We need a carrier for the compressed-air gear at the front of a laboratory sorting table. Measure x from the table's left datum and z from the floor. The left post's inner face is at x = 105. A lower rail has its top at z = 400 and an upper rail its underside at z = 700; both are stainless and run past x = 800, and the carrier goes between them.

Three units hang on its front, each on two M4 threads 40 mm apart and level, 8 mm deep, screwed from behind. The pairs centre on (172, 640) for the filter, (295, 620) for the dump valve and (436, 648) for the valve island. Together they weigh 2.8 kg. A 6 mm supply hose must pass from front to back beside the post. Nine hoses and leads come forward to the island between x = 370 and 490, below z = 560. Spilled milk is wiped off daily. Six a year.

The load is only 28 N, so the outline follows the hoses and the welds. I cut one flat plate from 3 mm 304 stainless, which welds to the stainless rails and stands wiping. Laser cutting makes outline and holes in one go, with no bends.

The upper part runs from x = 134 to 520 and from z = 560 to 700, behind all three pairs of screws, and is welded along the upper rail. Its lower edge at 560 leaves the way free for the island's nine lines. A leg 75 mm wide, from x = 134 to 209, goes down to z = 401 and is welded to the lower rail, so the plate is held at both ends and can't swing. A plate 300 mm high, exactly the gap between the rails, won't go in if they are welded a little closer. So this one is 299 mm high, and the weld closes the 1 mm left under the leg. Starting at x = 134 leaves 29 mm beside the post for the supply hose.

Six 4.5 mm holes take the M4 screws. With M4 x 10, 7 mm of thread enters each unit.

The model, in build123d:

```python
"""Air panel, drawn flat: x is the table's x, y is the height above the floor, and the front face looks along +z."""

from build123d import *

DECK_T = 3
AIR_PANEL = [(134, 401), (209, 401), (209, 560), (520, 560), (520, 700), (134, 700)]  # the leg ends 1 over the lower rail, so that the plate goes in
AIR_UNITS = {"Air unit": (172, 640), "Valve box": (295, 620), "Valve island": (436, 648)}
AIR_SCREWS = [(-20, 0), (20, 0)]
DOWN = (Align.CENTER, Align.CENTER, Align.MAX)
Z = Vector(0, 0, 1)


def above(z):
    return Plane.XY.offset(z)


def bore(face, d, depth, at=((0, 0),), lead=0):
    """Holes into a face, with a lead-in chamfer if asked."""
    with Locations(face), Locations(*at):
        Cylinder(d / 2, depth, align=DOWN, mode=Mode.SUBTRACT)
        if lead:
            Cone(d / 2, d / 2 + lead, lead, align=DOWN, mode=Mode.SUBTRACT)


def outline(points, radius=0):
    with BuildSketch(mode=Mode.PRIVATE) as shape:
        Polygon(*points, align=None)
        if radius:
            fillet(shape.vertices(), radius)
    return shape.sketch


shape = outline(AIR_PANEL)
t = DECK_T
holes = [(4.5, [(x + u, z + v) for x, z in AIR_UNITS.values() for u, v in AIR_SCREWS])]

with BuildPart() as piece:
    extrude(shape, t, dir=Z)
    for d, at in holes:
        bore(above(t), d, t, at)

result = piece.part
```
